When a driverless mower backs into something, this bar must move forward and trip its switches. It sits on two sprung rods through round steel bosses of 20 mm on its inner face, 200 mm to each side of the middle and 232 mm above the ground. At rest its outer face is 270 mm behind the drive axle, and it travels 50 mm forward against at most 74 N from each spring.

The frame's side plates stand 215 to 221 mm from the middle and end about 206 mm behind the axle at this height. The tyres' inner faces are 262 mm from the middle. Hitch lugs and their bosses lie below 186 mm, and a cable plug with its bracket above 265 mm. It is used outdoors; 200 a year.

The forces are small: two springs at 74 N make 148 N. What counts is that the bar stays straight and misses its neighbours through the whole stroke. I fold it from 3 mm S235, which needs no tooling at 200 a year.

The face is 480 mm wide. Flanges along its top and bottom, 25 mm deep overall, turn it into a channel 62 mm high, between the hitch lugs and the plug. They run only 185 mm to each side, so they pass between the side plates when the bar is pushed in. At full stroke the face's inner side is 217 mm behind the axle, 11 mm short of the plates' ends.

At each end a wing turns forward for 138 mm. It runs in the gap beside the wheel, 16 mm from the side plate and 22 mm from the tyre. Face, flanges and wings come from one blank, with the bosses welded on flat.

CAD program (CadQuery, mm):

```python
"""Rear bumper. Its origin lies in the middle of the outer face, 232 above the ground and 270 behind the drive axle; x to the left, y up, z forward."""

import cadquery as cq

RAIL_TUBE = (30, 40, 2, 4)
PLATE = 3
RAIL_Y = 200
RAIL_IN, RAIL_OUT = RAIL_Y - RAIL_TUBE[0] / 2, RAIL_Y + RAIL_TUBE[0] / 2


def channel(plane, half, height, length, t=PLATE):
    """A sheet with a flange bent up at both ends of its section; half is the section's half width outside."""
    r = 2 * t  # outside of the bend
    return (
        cq.Workplane(plane)
        .moveTo(-half, height)
        .lineTo(-half, r)
        .tangentArcPoint((-half + r, 0), relative=False)
        .lineTo(half - r, 0)
        .tangentArcPoint((half, r), relative=False)
        .lineTo(half, height)
        .lineTo(half - t, height)
        .lineTo(half - t, r)
        .tangentArcPoint((half - r, t), relative=False)
        .lineTo(-half + r, t)
        .tangentArcPoint((-half + t, r), relative=False)
        .lineTo(-half + t, height)
        .close()
        .extrude(length / 2, both=True)
    )


def make_rear_bumper():
    half = RAIL_OUT + 19
    bend = 2 * PLATE
    wings = channel("XZ", half + bend, bend + 132, 50).edges("|X and >Z").fillet(6)
    flanges = channel("YZ", 25 + bend, bend + 19, 2 * RAIL_IN)
    return wings.union(flanges)


result = make_rear_bumper()
```
